We need 100,000 pointer shafts a year for a dial gauge, each turning dry through 262 degrees in 1.2 mm holes in two 1 mm plates, 10 mm apart, with a solid block directly behind the rear plate. Measured from the rear plate's inner face, a 0.8 mm thick sector of 96 teeth, module 0.3, 20 degrees and -0.55 profile shift is centred at 8.45 mm, on a pivot 15.6 mm away, and a hairspring collet with a 1.9 mm bore must be held with its front face at 7.35 mm. The pointer's hub has a 1:16 tapered bore, 1.1 mm at its mouth, which lies at 12.0 mm; it must lock at any angle and is pressed on with an estimated 120 N.

Gear, bearings and pointer seat must all run true to one axis, so they are one piece. It is turned from free-cutting brass C360, because the journals need a fit of 0.04 mm, and the teeth are then hobbed.

Eight teeth give the twelvefold ratio. They need a shift of at least 1 - 8 x sin²20° / 2 = 0.53 to escape undercut, and have 0.55. At full height, 3.33 mm, such teeth would run to a point, so the tips are cut to 3.2 mm and keep a land of about 0.1 mm. The teeth are 2.2 mm wide and cover the sector wherever end play leaves it.

The 1.8 mm shank and 1.915 mm collet seat lie below the 1.98 mm tooth roots, so the hob runs out freely. The ends of the teeth stop the collet. Shoulders 9.7 mm apart leave 0.3 mm of end play.

The nose tapers 1:16 and locks the hub at any angle. Just behind the hub it is 1.10 mm across, so 120 N gives 120 / 0.96 = 125 MPa.

The model, in OpenSCAD:

```openscad
// Pinion. z runs towards the pointer from the rear shoulder, which stands
// 0.15 mm in front of the rear plate's inner face at the middle of the end play.

$fn = 96;

CASE_T = 0.4;
RECESS_H = 2.4;
SEAT_Z = RECESS_H + CASE_T;
BLOCK_T = 4.6;
BLOCK_Z = SEAT_Z + BLOCK_T;
TUBE_Z = 9.4;
PINCH_H = 11.7;
TIP_T = 0.4;
LUG_Z = PINCH_H / 2;
MODULE = 0.3;
PINION_TEETH = 8;
SHIFT = 0.55;
PINION_BACKLASH = 0.02;
PRESSURE_ANGLE = 20;
PINION_D = 3.2;
PLATE_T = 1;
PLATE_GAP = 10;
END_PLAY = 0.3;
PIVOT_HOLE = 1.2;
PIVOT_L = 0.8;
RUN = 0.04;
COLLET_TIGHT = 0.015;
// the hub locks 0.05 up the taper, under about 120 N
NOSE_L = 2.7;
NOSE_TAPER = 1 / 16;
NOSE_TIGHT = 0.003;
SHANK_D = 1.8;
COLLET_BORE = 1.9;
COLLET_SEAT = 1.5;
HUB_BORE = 1.1;
SECTOR_T = 0.8;
PINION_W = 2.2;
LINK_T = 0.5;
LINK_END_PLAY = 0.3;
SHOULDER_L = LINK_T + LINK_END_PLAY;
DIAL_T = 0.5;
POINTER_LIFT = 2;
POINTER_T = 0.3;
HUB_FLANGE = 0.6;
HUB_L = 2.4;
PILLAR_Z = BLOCK_Z + PLATE_T;
FRONT_Z = PILLAR_Z + PLATE_GAP;
DIAL_Z = FRONT_Z + PLATE_T;
POINTER_Z = DIAL_Z + DIAL_T + POINTER_LIFT;
SECTOR_Z = TUBE_Z + LUG_Z + TIP_T + SHOULDER_L;
SHAFT_Z = PILLAR_Z + END_PLAY / 2;
SHAFT_L = PLATE_GAP - END_PLAY;

JOURNAL_D = PIVOT_HOLE - RUN;
GEAR_Z = SECTOR_Z - SHAFT_Z;
NOSE_Z = POINTER_Z + POINTER_T + HUB_FLANGE - HUB_L - SHAFT_Z
    - (JOURNAL_D - HUB_BORE - NOSE_TIGHT) / NOSE_TAPER;
NOSE = [JOURNAL_D, JOURNAL_D - NOSE_TAPER * NOSE_L, NOSE_L];  // root, tip, length
TEETH_Z = GEAR_Z + (SECTOR_T - PINION_W) / 2;

// [diameter, end height] of each step
PINION = [
    [0, -PIVOT_L],
    [JOURNAL_D, 0],
    [SHANK_D, TEETH_Z - COLLET_SEAT],
    [COLLET_BORE + COLLET_TIGHT, TEETH_Z],
    [PINION_D, TEETH_Z + PINION_W],
    [SHANK_D, SHAFT_L],
    [JOURNAL_D, NOSE_Z]
];

FLANK_STEPS = 24;

function polar(r, angle) = [r * cos(angle), r * sin(angle)];

// Involute function, in degrees.
function inv(angle) = tan(angle) * 180 / PI - angle;

// The stepped shaft with its tapered nose.
module shaft(steps, nose) {
    top = steps[len(steps) - 1][1];
    rotate_extrude()
        polygon(concat(
            [[0, steps[0][1]]],
            [for (i = [1 : len(steps) - 1], end = [i - 1, i])
                [steps[i][0] / 2, steps[end][1]]],
            [[nose[1] / 2, top + nose[2]], [0, top + nose[2]]]
        ));
}

// One gap between involute teeth, centred on +x.
module tooth_gap(teeth, shift, backlash) {
    pitch_r = MODULE * teeth / 2;
    base_r = pitch_r * cos(PRESSURE_ANGLE);
    root_r = pitch_r - MODULE * (1.25 - shift);
    top_r = pitch_r + MODULE * (1.05 + shift);
    half = (MODULE * (PI / 2 - 2 * shift * tan(PRESSURE_ANGLE)) + backlash)
        / (2 * pitch_r) * 180 / PI - inv(PRESSURE_ANGLE);
    low = max(base_r, root_r + 0.01);
    flank = [for (k = [0 : FLANK_STEPS])
        let (r = low + (top_r - low) * k / FLANK_STEPS)
        [r, half + inv(acos(base_r / r))]];
    side = concat(
        [[root_r, 0], polar(root_r, flank[0][1])],
        [for (p = flank) polar(p[0], p[1])],
        [[top_r + MODULE, 0]]
    );
    polygon(concat(
        side,
        [for (i = [len(side) - 2 : -1 : 1]) [side[i][0], -side[i][1]]]
    ));
}

difference() {
    shaft(PINION, NOSE);
    linear_extrude(SHAFT_L)
        for (i = [0 : PINION_TEETH - 1])
            rotate(i * 360 / PINION_TEETH)
                tooth_gap(PINION_TEETH, SHIFT, PINION_BACKLASH);
}
```
